Coolant for a wire saw comes from a manifold on the roof and goes to two nozzle bars over the wire, one on each side. One pipe design should serve both sides.
- Heights are from the nozzle bar's top face, distances from the machine's middle plane.
- The bar's inlet is a 31 mm hole facing up, 185 mm from the middle. The pipe is welded to the bar's top face round it; the bar is 304 too.
- The manifold's socket faces down, 366 mm from the middle and in the same crosswise plane. Its 35.3 mm bore runs from 907 to 929 mm up, with a 34 x 3 mm O-ring in a 39.8 mm groove at 913 to 917 mm.
- The manifold is lowered on after the pipe stands.
- Between the pipes a work holder rocks, reaching 145 mm from the middle. A wall stands at 427 mm.
- Each pipe carries 50 L/min at up to 1.5 bar, water with 5% concentrate.
- 120 a year.

Inlet and socket are 181 mm out of line, so the pipe needs one sideways step. I bend it from 304 tube of 35 x 2 mm. The outside suits the socket's O-ring, and the 31 mm bore matches the nozzle's inlet. At 50 L/min the coolant moves at 1.1 m/s.

The step is made by two equal bends of 45° in one plane. Turned half round, the same pipe fits the other side. The bend radius is 105 mm, three times the diameter, and the tube is bent over a mandrel to stay round. About 169 mm of straight tube between the bends leaves room for the bender's clamp.

The lower leg rises straight beside the rocking holder and clears it by 22 mm. The upper leg is straight for its last 280 mm, so the manifold can come down over it. It ends 927 mm up, 10 mm beyond the O-ring and 2 mm short of the bore's end.

In its groove the O-ring stands in to 39.8 - 2 x 3 = 33.8 mm, so a square 35 mm edge would cut it as the manifold comes down. The pipe's upper end therefore has an outside chamfer, 3 mm long and 1 mm deep, with the edges smoothed. That narrows the tip to 33 mm and leaves 7 mm of full diameter beyond the O-ring.

CAD program (CadQuery, mm):

```python
"""Down pipe. z = 0 is the nozzle bar's top face; x = 0 is the inlet's axis, 185 mm from the machine's middle, and x points away from the middle.

TOP (the roof) and NOZZLE_Z (the bar's axis) are heights over the floor.
"""

import math

import cadquery as cq

TOP = 2230
TUBE = 40
MANIFOLD_Y = 366
NOZZLE_Y = 185
NOZZLE_Z = 1305
DOWN_PIPE = 35
DOWN_PIPE_RISE = 420
DOWN_PIPE_BEND = 105
PIPE_WALL = 2
PIPE_END = TOP + 22 - NOZZLE_Z - TUBE / 2
LEAD_IN = (3, 1)  # length and depth of the upper end's chamfer; smooth its edges


def down_pipe_line():
    jog = MANIFOLD_Y - NOZZLE_Y
    # each 45 degree bend starts and ends this far from its corner
    setback = DOWN_PIPE_BEND * math.tan(math.radians(22.5))
    diagonal = setback * math.sqrt(0.5)
    return (
        cq.Workplane("XZ")
        .moveTo(0, 0)
        .lineTo(0, DOWN_PIPE_RISE - setback)
        .tangentArcPoint((diagonal, DOWN_PIPE_RISE + diagonal), relative=False)
        .lineTo(jog - diagonal, DOWN_PIPE_RISE + jog - diagonal)
        .tangentArcPoint((jog, DOWN_PIPE_RISE + jog + setback), relative=False)
        .lineTo(jog, PIPE_END)
    )


def lead_in():
    # ring that cuts the chamfer; it overshoots the pipe's end and outside
    long, deep = LEAD_IN
    radius = DOWN_PIPE / 2
    return (
        cq.Workplane("XZ", origin=(MANIFOLD_Y - NOZZLE_Y, 0, 0))
        .polyline([
            (radius + deep, PIPE_END - 2 * long),
            (radius + deep, PIPE_END + long),
            (radius - 2 * deep, PIPE_END + long),
        ])
        .close()
        .revolve(360, (0, 0, 0), (0, 1, 0))
    )


result = (
    cq.Workplane("XY")
    .circle(DOWN_PIPE / 2)
    .circle(DOWN_PIPE / 2 - PIPE_WALL)
    .sweep(down_pipe_line())
    .cut(lead_in())
)
```
